- Needed: 3,000 a year, for the base joint of a small robot arm. The part joins the turning arm to its bearing and to the servo that turns it.
- Datum: joint axis; z = 0 at the bearing's lower face.
- Bearing: bore 35, width 10; inner ring 38.8 across. Its inner ring must be clamped between this part and the arm.
- Servo horn: 19.2 across, top face at z 2.8, four M3 threads on a 14 circle. It floats on its spline and passes torque only.
- Two servo screw heads stand below, up to radius 15.1 and z 0.2; they don't turn.
- A fixed cradle leaves a room 44 across, down to z -1.5.
- Arm's boss: flat at z 10, with a pilot 20.2 across and 1.4 long; six M2.5 screws on a 27 circle reach 5.5 below the flat.
- Loads: 3 N m tipping, 2.94 N m torque.

Six small screws hold the whole arm here. A 3 N m tipping moment pulls the worst one with 4 x 3000 / (6 x 27) = 74 N, and it may be undone for service, so I want metal threads. The part is round, so it is turned from 6061-T6 bar in two chuckings, then drilled and tapped in a jig.

The journal is 35.01 mm, a light press in the bearing. A flange 38.6 mm across and 1.1 thick supports the inner ring without touching the outer one, and stays 0.4 above the cradle. Underneath, a 31.2 mm recess up to z 0.7 clears the servo's screw heads by 0.5.

The hub's top is at z 9.8, 0.2 below the top of a ring of full width. A ring may be up to 0.12 narrower; with the hub's top at z 10, the arm's boss would then seat on the hub and leave a gap over the ring. At z 9.8 even the narrowest ring stands 0.08 proud, so the boss always bears on the ring and clamps it; the screws still reach 5.3 into their threads.

A 19.4 mm pocket centres the horn against a 3 mm wall. From above, a 20.4 mm well takes the horn's screw heads, and its mouth pilots the arm's boss. The M2.5 threads are 7 mm deep, in the solid ring between well and journal.

The model, in CadQuery:

```python
"""Turn hub."""

import cadquery as cq

PLAY = 0.1
LEAD_IN = 0.4
LARGE_HORN = 19.2
LARGE_HORN_TOP = 6
LARGE_BOLTS = 14
HORN_FLOAT = 0.3
HORN_WALL = 3
TURN_BORE = 35
TURN_RACE = 38.8
TURN_WIDTH = 10
RING_PROUD = 0.2  # the hub's top lies so far below a full-width ring's, so that the arm's boss clamps narrower rings too
JOURNAL_PRESS = 0.01
BREAK = 0.3
BASE_TOP = 84.5
TURN_SERVO_Z = BASE_TOP - 3.5
TURN_BEARING_Z = BASE_TOP
TURN_FLANGE, TURN_FLANGE_THICK, TURN_RECESS, TURN_RECESS_Z = TURN_RACE - 0.2, 1.1, 31.2, 0.7  # of the turn hub
TURN_WELL, TURN_HUB_BORE, TURN_BOLTS, TURN_BOLT_COUNT, TURN_THREAD = 20.4, 8, 27, 6, 7
TURN_HORN_Z = TURN_SERVO_Z + HORN_FLOAT + LARGE_HORN_TOP - TURN_BEARING_Z


def make_turn_hub():
    """Carries the arm in the base joint's bearing, which stands on the hub's flange at z = 0. A recess clears the servo's screws."""
    r, journal, flange, recess, pocket, well = [d / 2 for d in (TURN_HUB_BORE, TURN_BORE + JOURNAL_PRESS, TURN_FLANGE, TURN_RECESS, LARGE_HORN + 2 * PLAY, TURN_WELL)]
    foot, floor, top = -TURN_FLANGE_THICK, TURN_HORN_Z + HORN_WALL, TURN_WIDTH - RING_PROUD
    return (
        cq.Workplane("XZ")
        .polyline([
            (r, TURN_HORN_Z), (pocket, TURN_HORN_Z), (pocket, TURN_RECESS_Z + BREAK), (pocket + BREAK, TURN_RECESS_Z),
            (recess, TURN_RECESS_Z), (recess, foot), (flange, foot), (flange, 0),
            (journal, 0), (journal, top - LEAD_IN), (journal - LEAD_IN, top), (well + LEAD_IN, top),
            (well, top - LEAD_IN), (well, floor), (r, floor),
        ])
        .close()
        .revolve(360, (0, 0), (0, 1))
        .copyWorkplane(cq.Workplane("XY", origin=(0, 0, floor)))
        .polarArray(LARGE_BOLTS / 2, 45, 360, 4)
        .hole(3.2)
        .copyWorkplane(cq.Workplane("XY", origin=(0, 0, top)))
        .polarArray(TURN_BOLTS / 2, 0, 360, TURN_BOLT_COUNT)
        .cboreHole(2.05, 2.5, TURN_THREAD)
    )


result = make_turn_hub()
```
